Cooling air leaves an alternator through two windows in the cast adapter that joins it to the engine. Each window needs a screen.

Datum: the shaft's axis, and z from the engine's face.
- Adapter: 400 outside, between flanges at z 17 and z 133 with 4 mm fillets at their feet.
- Windows: on opposite sides, 280 high measured straight across and 100 long, centred on z 75.
- Tapped M6 holes at z 75, 53° to either side of each window's middle.
- Inside, a fan 360 across turns at 1500 rpm. ISO 13857 asks 20 of distance behind slots up to 8 wide.
- IP23: a 12.5 ball must stay out.
- The air should leave as freely as these rules allow.
- The coupling's screws are reached through the windows, so the screen must come off.
- 600 a year.

The fan's rim runs at radius 180 and the adapter's outside is at 200. A screen that lies directly on the adapter therefore has exactly the 20 mm that 8 mm slots ask for. Wider slots would need more distance, so 8 is the limit, and it also keeps out the 12.5 ball.

There are 27 slots of 8 × 96, with bars of about 3.4 between them. They open 27 × 8 × 96 = 20,700 mm², two thirds of the window. They run along the axis, so the bars stay straight when the sheet is rolled.

The screen is 1.5 mm DC01, laser-cut flat, rolled to an inside radius of 200 and powder-coated. Its 108 length ends where the flanges' fillets begin, so it beds on the cylinder. It spans 116°, which carries it past the window to the two M6 screws. With those out, the window is free for the coupling.

The part in build123d (millimetres):

```python
"""Adapter screen. Rolled to the adapter, over one window.

z runs along the shaft's axis; z = 0 is the window's middle, 75 from the engine's face, and x points out through it.
"""

from build123d import *

CLEAR = {4: 4.5, 5: 5.5, 6: 6.6, 8: 9, 10: 11, 12: 13.5}  # clearance holes, ISO 273 medium
GUARD_SLOT = 8
ADAPTER_D = 400
VENT_SCREEN_T, VENT_SCREEN_L, VENT_SCREEN_ARC, VENT_SCREW_ANGLE = 1.5, 108, 116, 53
VENT_SLOTS, VENT_SLOT_ARC, VENT_SLOT_L = 27, 85, 96
X = Vector(1, 0, 0)
Z = Vector(0, 0, 1)
CUT = Mode.SUBTRACT
UP = (Align.CENTER, Align.CENTER, Align.MIN)


def pose(origin, z=Z, x=None):
    """A place at origin whose z (and x) axis points the given way."""
    return Location(Plane(origin, x_dir=x, z_dir=z))


def rod(d, start, way, mode=Mode.ADD):
    """A round bar from start, as long as the vector way."""
    with Locations(pose(start, way)):
        Cylinder(d / 2, way.length, align=UP, mode=mode)


def rolled_cover(r, length, arc, screw_angle):
    """A sheet that is rolled to the radius r, with a screw hole near each end."""
    with BuildSketch(Plane.XZ.rotated((0, 0, -arc / 2)), mode=Mode.PRIVATE) as section:
        with Locations((r + VENT_SCREEN_T / 2, 0)):
            Rectangle(VENT_SCREEN_T, length)
    revolve(section.sketch, Axis.Z, arc)
    with PolarLocations(r, 2, -screw_angle, 2 * screw_angle, endpoint=True):
        rod(CLEAR[6], (-5, 0, 0), X * 10, CUT)


with BuildPart() as screen:
    rolled_cover(ADAPTER_D / 2, VENT_SCREEN_L, VENT_SCREEN_ARC, VENT_SCREW_ANGLE)
    with PolarLocations(ADAPTER_D / 2, VENT_SLOTS, -VENT_SLOT_ARC / 2, VENT_SLOT_ARC, endpoint=True):
        Box(10, GUARD_SLOT, VENT_SLOT_L, mode=CUT)

result = screen.part
```
